The rotor turns a switch's shaft motion into a snap action and forces its contacts open. Taking z = 0 at the housing's front face, it runs on a 14.8 mm spigot that ends at z = 8.5 and in a 20.3 mm hole in the cover at z = 16 to 18. A 6 mm square steel shaft enters from the front down to z = 11 and can bring 8.3 Nm if a contact has welded; an M3 screw at z = 26 crosses it and must carry no torque. The screw's head sits on a zinc collar, 13.3 mm in bore, which slips over the rotor's neck down to z = 21. Two opposed rollers on the x axis, 7 mm in diameter and 8 long, centred at z = 9.8, press inward with 56 N at rest and may move out 5.6 mm from a centre distance of 15 mm. Two opposed studs, also on the x axis, at radius 9.8 to 13 mm, have their front edges at about z = 3.3 when closed and must be forced back to −1.5; light springs finish the way. Behind it a ring with two teeth, each 90° wide, must follow with 28° of lag. Fixed faces at x = ±13.3, 8 to 11 mm off centre and up to z = 3.7, end the quarter turn, which runs clockwise from OFF to ON, seen from the front. Yearly need: 50,000.

Four functions share one axis: detent, opening cams, stops and shaft socket. Moulding them as one piece in PA6-GF30 keeps their angles fixed to each other.

The detent is a four-lobed star, about 11.2 mm radius at the rounded roots and 17.1 at the rounded tips. Its crests lie at 45°, so the rollers throw the rotor on to either end.

On the back, two ramps rise 5.2 mm over 27° and then hold a flat at z = −1.5, which keeps the contacts open. At 8.3 Nm they push with 8300 / (5.2 / 0.471 rad) ≈ 750 N, before friction. The cam sectors are 62° wide; with 90° teeth between them that leaves the 28° of lag.

Two lugs with flat faces 13.3 mm from the axis meet the stops squarely at both ends.

The square socket is 18.3 mm deep to spread the torque, and 2 mm of plastic closes it against the live side. The cross hole is 4 mm wide for the M3 screw, so the screw only pulls axially.

The model, in CadQuery:

```python
"""Cam rotor."""

from math import cos, hypot, radians, sin, sqrt, tan
import cadquery as cq

DRAFT = 0.5
WALL = 2
GAP, OVERTRAVEL = 4, 1.2
STROKE = GAP + OVERTRAVEL
NOSE_D = 18
ROOF = NOSE_D - WALL
SPIGOT_D = 14.8
TRACK_IN, TRACK_OUT = 9.8, 13
CAM_Z, DWELL, RAMP = -1.5, 3, 27  # the rotor's opening cams
LOST_TURN = 28
TOOTH = 90
DISC_Z = CAM_Z + STROKE
STAR_Z = DISC_Z + WALL
DISC_D, STAR_ROOT, STAR_MID, STAR_TIP, STAR_R = 26.6, 10.6, 14.4, 17.2, 2
STOP_R = 17.8
STOP_ARC = 29
HUB_D, HUB_Z = 20, 21
NECK_D, NECK_Z, BORE_Z, SOCKET_Z = 13, 29.3, 17.5, 11
CROSS_Z = 26
CROSS_ROOM = 4  # the rotor's cross hole is wide, so that the screw carries no torque
SHAFT = 6
SOCKET = SHAFT + 0.45  # at the mouth; the draft leaves 0.1 of play at the floor


def both(x, y):
    return [(x, y), (-x, -y)]


def four(x, y):
    return both(x, y) + both(-x, y)


def polar(r, angle):
    return r * cos(radians(angle)), r * sin(radians(angle))


FLANK = cq.Edge.makeThreePointArc(
    cq.Vector(*polar(STAR_ROOT, 0)),
    cq.Vector(*polar(STAR_MID, 22.5)),
    cq.Vector(*polar(STAR_TIP, 45)),
)


def level(z):
    return cq.Workplane("XY", origin=(0, 0, z))


def block(w, h, z0, z1, draft=DRAFT):
    """A drafted wall or pocket."""
    return level(z0).rect(w, h).extrude(z1 - z0, taper=draft)


def post(d, z0, z1, at=((0, 0),), draft=DRAFT, ease=0):
    """A drafted boss or hole."""
    solid = level(z0).pushPoints(list(at)).circle(d / 2).extrude(z1 - z0, taper=draft)
    if ease:
        solid = solid.faces(">Z" if z1 > z0 else "<Z").edges().fillet(ease)
    return solid


def sector(inner, outer, start, end, z0, z1):
    """A part of a ring, between two angles."""
    middle = (start + end) / 2
    return (
        level(z0)
        .moveTo(*polar(inner, start))
        .lineTo(*polar(outer, start))
        .threePointArc(polar(outer, middle), polar(outer, end))
        .lineTo(*polar(inner, end))
        .threePointArc(polar(inner, middle), polar(inner, start))
        .close()
        .extrude(z1 - z0)
    )


def ramp(inner, start, end, depth):
    """A helical cam face from one (angle, z) to another, with its depth of material above it."""
    (a0, z0), (a1, z1) = start, end
    helix = cq.Wire.makeHelix(
        (z1 - z0) * 360 / (a1 - a0), z1 - z0, TRACK_OUT, cq.Vector(0, 0, z0)
    )
    return (
        cq.Workplane("XZ")
        .center((inner + TRACK_OUT) / 2, z0 + depth / 2)
        .rect(TRACK_OUT - inner, abs(depth))
        .sweep(cq.Workplane(obj=helix), isFrenet=True)
        .rotate((0, 0, 0), (0, 0, 1), a0)
    )


def star_outline(z, inset):
    """The detent star's rounded outline at a height, moved inward by the inset."""
    x, y, _ = FLANK.arcCenter().toTuple()
    r = FLANK.radius()
    # Distances from the axis to the centres of the root and tip roundings
    root = x + sqrt((r + STAR_R) ** 2 - y**2)
    tip = (x + y) / sqrt(2) + sqrt((r - STAR_R) ** 2 - (y - x) ** 2 / 2)

    def on_flank(px, py):
        scale = (r - inset) / hypot(px - x, py - y)
        return x + scale * (px - x), y + scale * (py - y)

    low = on_flank(root, 0)
    mid = on_flank(*polar(STAR_MID, 22.5))
    high = on_flank(*polar(tip, 45))
    # Middle and end of each arc in a quarter of the star
    arcs = [
        (mid, high),
        (polar(tip + STAR_R - inset, 45), high[::-1]),
        (mid[::-1], low[::-1]),
        ((0, root - STAR_R - inset), (-low[1], low[0])),
    ]
    outline = level(z).moveTo(*low)
    for _ in range(4):
        for middle, end in arcs:
            outline = outline.threePointArc(middle, end)
        arcs = [((-m[1], m[0]), (-e[1], e[0])) for m, e in arcs]
    return outline.close().val()


back = DWELL + TOOTH + LOST_TURN - 180

# Two face cams force the studs back, each a helical ramp and a flat that holds OFF; their ends drive the ring
rotor = ramp(TRACK_IN, (DWELL, CAM_Z), (DWELL + RAMP, DISC_Z), STROKE + 1)
rotor = rotor.cut(block(3 * DISC_D, 3 * DISC_D, DISC_Z + 0.5, DISC_Z + 3 * STROKE, draft=0))
rotor = rotor.union(sector(TRACK_IN - 3, TRACK_OUT, back, DWELL, DISC_Z + 0.5, CAM_Z))

# Disc with two stop lugs
lug = (
    level(STAR_Z)
    .polyline(
        [
            polar(TRACK_OUT - 1, back),
            polar(2 * STOP_R, back),
            polar(2 * STOP_R, back + STOP_ARC),
            polar(TRACK_OUT - 1, back + STOP_ARC),
        ]
    )
    .close()
    .extrude(0.5 - STAR_Z, taper=DRAFT)
    .intersect(block(DISC_D, DISC_D, STAR_Z, 0.5))
    .intersect(post(2 * STOP_R, STAR_Z, 0.5))
)
rotor = rotor.union(lug).cut(post(3, CAM_Z, DISC_Z, [polar(TRACK_OUT - 0.5, -45)]))
rotor = rotor.union(rotor.rotate((0, 0, 0), (0, 0, 1), 180))
rotor = rotor.union(post(DISC_D, DISC_Z, STAR_Z, draft=0))

# Detent star
star = cq.Solid.makeLoft(
    [
        star_outline(STAR_Z, 0),
        star_outline(ROOF, (ROOF - STAR_Z) * tan(radians(DRAFT))),
    ],
    True,
)
rotor = rotor.union(cq.Workplane(obj=star))
rotor = rotor.cut(post(3.5, ROOF, STAR_Z, four(*polar(HUB_D / 2 + 2.3, 45))))

# Hub, neck and the shaft's square socket
rotor = (
    rotor.union(post(HUB_D, ROOF, HUB_Z, ease=0.8))
    .union(post(NECK_D, HUB_Z, NECK_Z, draft=1))
    .cut(post(SPIGOT_D + 0.1, CAM_Z, BORE_Z, ease=0.5))
    .union(post(NECK_D - 1.2, BORE_Z, SOCKET_Z - WALL, ease=0.8))
    .cut(block(SOCKET, SOCKET, NECK_Z, SOCKET_Z))
)
cross = (
    cq.Workplane("XZ", origin=(0, 0, CROSS_Z))
    .circle(CROSS_ROOM / 2)
    .extrude(HUB_D / 2, both=True)
)
result = rotor.cut(cross)
```
